This panel closes the right side of a pallet truck's body, and fitters take it off often. Distances s run forward along the side from the rear corner; heights are from the floor.

- The side starts 340 mm from the truck's middle and flares by 7°. The front shell begins at s 151.5, where its top is at 280.
- Cover from about 25 up to at least 280. The roof's skirt hangs inside, from 265 upward.
- The rear wall has two shoulder screws, 325 mm from the middle, 165 and 260 high: shoulder 7 mm, 2.5 mm long. A moving fork frame comes within 10 mm of that wall.
- The roof's M5 screw on this side also enters that wall from behind, 310 mm from the middle, 283 high. Its head is 9.5 mm wide, its hole in the wall 6.6 mm.
- A base pad has an M4 thread at s 135, 29 high.
- Snap-in switch, 14 x 29 mm, at s 114, 158 high. Socket, 16 mm, at s 136, 155 high.
- A 50 mm loudspeaker sits behind s 101, 220 high.
- A 3 mm key must reach a valve at s 71, 205.5 high.
- 200 a year.

The raised fork frame blocks a screwdriver at the rear wall, so the rear edge hooks on instead. A 23 mm flange lies behind the wall with two L-shaped slots, 7.6 mm wide. Lift the panel 10 mm, and the shoulders can leave sideways through the flange's edge. One M4 screw at the foot stops it from lifting. The roof's skirt hangs inside the panel, so the roof can stay on. The head of the roof's screw sets the flange's width: at 25 mm the flange's edge would have no gap to that head, which can sit up to 0.8 mm further out in its hole and would then clamp the flange. 23 mm leaves 2 mm, or 0.9 mm at worst, since the slots also let the panel sit 0.3 mm further in on its shoulders.

A 2 mm S235 sheet fits under the 2.5 mm shoulders with 0.5 mm to spare. It is laser-cut with all openings and bent once, which suits 200 a year without a press tool. Powder coating follows.

Five slots, 66 x 4 mm, vent the body, and the middle three lie in front of the loudspeaker and let it be heard. I place the second from below at 205.5 mm, so the valve's key passes through it and no further hole is needed.

The top is at 292 mm at the rear and slopes down from s 100 to meet the front shell at 280. The foot hole is 5 mm for the M4 screw, which allows for bending tolerance.

CAD program (CadQuery, mm):

```python
"""Right panel. x runs forward from the rear wall's rear face, y to the left from the truck's middle, z up from the floor."""

import math
import cadquery as cq

REAR_HALF, CORNER = 340, (179, 362)  # the sides flare toward the front
PANEL_T, PANEL_LOW, PANEL_TOP, PANEL_REAR_TOP = 2, 23, 280, 292
SEAM, PANEL_STEP = 151, 100  # along the side
VENT, VENT_AT, VENT_PITCH, VENTS = (66, 4), (101, 220), 14.5, 5
SWITCH_AT, SWITCH_CUT, SOCKET_AT, SOCKET_D = (114, 158), (14, 29), (136, 155), 16
PANEL_FLANGE, PANEL_SCREW_Y, PANEL_SCREW_ZS = 23, 325, (165, 260)  # the flange's edge clears the head of the roof's screw
PANEL_STUD, PANEL_HOOK = ((11, 2.7), (7, 2.5), (5, 7)), (7.6, 10)  # DIN 923: head, shoulder, thread; the slot that hangs on it: width, drop
FOOT_SCREW_AT = 135
FLARE = math.atan2(CORNER[1] - REAR_HALF, CORNER[0])
BASE_Z = 25
BASE_T = 8
CLEAR = {3: 3.4, 4: 4.5, 5: 5.5, 6: 6.6, 8: 9}
FOOT_Z = BASE_Z + BASE_T / 2


def side_panel(sockets):
    """The right-hand panel. Its flange hangs on two shoulder screws behind the rear wall: with its foot screw out it lifts off, at any height of the forks."""
    sin, cos = math.sin(FLARE), math.cos(FLARE)
    corner = (-PANEL_T, -REAR_HALF + PANEL_T * math.tan(FLARE))
    inner = (0, -REAR_HALF + PANEL_T / cos)
    end = (SEAM * cos, -REAR_HALF - SEAM * sin)
    # x along the side from its rear corner, y up, z outward
    face = cq.Plane(origin=(0, -REAR_HALF, 0), xDir=(cos, -sin, 0), normal=(-sin, -cos, 0))
    r, drop, top = PANEL_HOOK[0] / 2, PANEL_HOOK[1], PANEL_STUD[1][0] / 2
    middle = (PANEL_LOW + PANEL_REAR_TOP) / 2

    # bent sheet
    panel = (
        cq.Workplane("XY", origin=(0, 0, PANEL_LOW))
        .polyline([
            (corner[0], corner[1] + PANEL_FLANGE),
            corner,
            end,
            (end[0] + PANEL_T * sin, end[1] + PANEL_T * cos),
            inner,
            (0, corner[1] + PANEL_FLANGE),
        ])
        .close()
        .extrude(PANEL_REAR_TOP - PANEL_LOW)
        .edges("|Z").edges(cq.selectors.NearestToPointSelector((*inner, middle)))
        .fillet(PANEL_T)
        .edges("|Z").edges(cq.selectors.NearestToPointSelector((*corner, middle)))
        .fillet(2 * PANEL_T)
    )

    # sloping top
    panel = panel.cut(
        cq.Workplane(face)
        .polyline([(PANEL_STEP, PANEL_REAR_TOP), (SEAM, PANEL_TOP), (SEAM + 1, PANEL_REAR_TOP + 1)])
        .close()
        .extrude(-PANEL_T)
    )

    # vents
    panel = panel.cut(
        cq.Workplane(face)
        .center(*VENT_AT)
        .rarray(1, VENT_PITCH, 1, VENTS)
        .slot2D(*VENT)
        .extrude(-PANEL_T)
    )

    if sockets:
        panel = panel.cut(cq.Workplane(face).center(*SWITCH_AT).rect(*SWITCH_CUT).extrude(-PANEL_T))
        panel = panel.cut(cq.Workplane(face).center(*SOCKET_AT).circle(SOCKET_D / 2 + 0.1).extrude(-PANEL_T))

    # slots that hang on the shoulder screws
    hook = (
        cq.Workplane("YZ")
        .polyline([
            (r, top),
            (-r, top),
            (-r, -drop - r),
            (PANEL_FLANGE, -drop - r),
            (PANEL_FLANGE, r - drop),
            (r, r - drop),
        ])
        .close()
        .extrude(-PANEL_T)
        .edges("|X and (<Y or >Z)")
        .fillet(3)
        .edges("|X").edges(cq.selectors.NearestToPointSelector((-PANEL_T / 2, r, r - drop)))
        .fillet(2)
    )
    for z in PANEL_SCREW_ZS:
        panel = panel.cut(hook.translate((0, -PANEL_SCREW_Y, z)))

    # foot screw
    return panel.cut(
        cq.Workplane(face)
        .center(FOOT_SCREW_AT, FOOT_Z)
        .circle(CLEAR[4] / 2 + 0.25)
        .extrude(-PANEL_T)
    )


result = side_panel(sockets=True)
```
